Front half of a pickup tool's head: it carries magnet and lamp, and is turned by oily fingers to switch. Datum z = 0, with z running rearward.

- Ring magnet 15 x 6 x 5 mm, z = -0.6 to 4.4. Nothing may stand in front of it or draw off its field. Pull: 60 N.
- LED, 5 mm across, through the magnet; its 5.8 mm flange is at z = 7.5 to 8.5.
- Lamp board, 14.8 mm across, z = 8.5 to 9.5, with parts on its front within 11 mm. Behind it a live ring, 14 mm across, must not touch the barrel.
- Rear body: 14.8 mm rim at z = 10.3; M16 x 0.75 from z = 12.8 to 19.3; a 14.8 mm relief to z = 20.8; then 16 mm across, with an O-ring (1 mm cord, groove floor 14.6 mm) at z = 22.3 to 23.8. Switching on moves it 0.56 mm forward.
- Room: 22 mm across, rear end before z = 27.
- Swarf, oil; 200,000 a year.

Steel would short the magnet's field, so the barrel is brass. It is turned from free-cutting bar and nickel-chrome plated.

From the nose, the bore follows what it holds. The magnet's seat is 15.2 mm and 4.4 mm deep, so the magnet stands 0.6 mm proud. At 60 N the bond round it carries about 0.3 MPa (π x 15.2 x 4.4 = 210 mm²). A 1 mm web behind it has a 5.2 mm hole, in which the LED is glued to keep out swarf and oil.

A 12 mm lamp room ends in a shoulder at z = 8.5 for the board. The 15 mm seat leaves the live ring 0.5 mm clear all round.

The thread runs from 12 to 20 mm, with a relief in front. The 16.3 mm skirt squeezes the O-ring by 15%, and a cone at its mouth leads the ring in.

Outside it is 18 mm, with a diamond knurl for the fingers and a bead of 18.6 mm that stiffens the 0.85 mm skirt at its end.

The model, in CadQuery:

```python
"""Barrel."""

from math import radians, tan
import cadquery as cq

SLIP = 0.2
BARREL_D, BARREL_L, BEAD_D, BEAD_L, EDGE = 18, 26, 18.6, 1.5, 0.3
BARREL_KNURL = (2.8, 7.8, 40)  # from, to, diamonds round it
KNURL_ROWS, KNURL_DEPTH, KNURL_V = 2, 0.3, 130  # diamonds along a band; the grooves' depth, and their angle along the axis
MAGNET_PROUD = 0.6
MAGNET_D = 15
MAGNET_L = 5
WEB_T = 1  # behind the magnet; with the LED glued in its hole it keeps swarf and oil from the board
LAMP_BORE, BOARD_AT, BOARD_SEAT = 12, 8.5, 15
THREAD_D = 16
NUT_THREAD = (12, 20)
SKIRT_BORE = 16.3
SKIRT_LEAD = 0.8  # a cone that takes the O-ring in
LED_D = 5
RELIEF_L = 1.5


def turned(outline):
    """A piece revolved from (diameter, z) corners."""
    return (
        cq.Workplane("XZ")
        .polyline([(d / 2, z) for d, z in outline])
        .close()
        .revolve(360, (0, 0, 0), (0, 1, 0))
    )


def knurl_lead(band):
    start, end, diamonds = band
    return (end - start) * diamonds / KNURL_ROWS


def knurled(blank, d, band):
    """Crossing right- and left-hand V grooves over a band of diameter d."""
    start, end, diamonds = band
    over = 0.1
    half = (KNURL_DEPTH + over) * tan(radians(KNURL_V / 2))
    piece = blank
    for left in (False, True):
        path = cq.Wire.makeHelix(
            knurl_lead(band), end - start, d / 2, center=cq.Vector(0, 0, start), lefthand=left
        )
        groove = (
            cq.Workplane("XZ", origin=(d / 2, 0, start))
            .polyline([(-KNURL_DEPTH, 0), (over, -half), (over, half)])
            .close()
            .sweep(path, isFrenet=True)
            .val()
        )
        grooves = (
            cq.Workplane("XY")
            .polarArray(0, 180 / diamonds * left, 360, diamonds)
            .eachpoint(lambda loc: groove.moved(loc))
        )
        piece = piece.cut(grooves)
    return piece


seat, seat_l, bead_at = MAGNET_D + SLIP, MAGNET_L - MAGNET_PROUD, BARREL_L - BEAD_L
blank = turned([
    (seat, 0), (BARREL_D - 2 * EDGE, 0), (BARREL_D, EDGE), (BARREL_D, bead_at - EDGE), (BEAD_D, bead_at),
    (BEAD_D, BARREL_L - EDGE), (BEAD_D - 2 * EDGE, BARREL_L), (SKIRT_BORE + 2 * EDGE, BARREL_L), (SKIRT_BORE, BARREL_L - SKIRT_LEAD),
    (SKIRT_BORE, NUT_THREAD[1]), (THREAD_D, NUT_THREAD[1]), (THREAD_D, NUT_THREAD[0]), (SKIRT_BORE, NUT_THREAD[0]),
    (SKIRT_BORE, NUT_THREAD[0] - RELIEF_L), (BOARD_SEAT, NUT_THREAD[0] - RELIEF_L), (BOARD_SEAT, BOARD_AT), (LAMP_BORE, BOARD_AT),
    (LAMP_BORE, seat_l + WEB_T), (LED_D + SLIP, seat_l + WEB_T), (LED_D + SLIP, seat_l), (seat, seat_l)])

result = knurled(blank, BARREL_D, BARREL_KNURL)
```
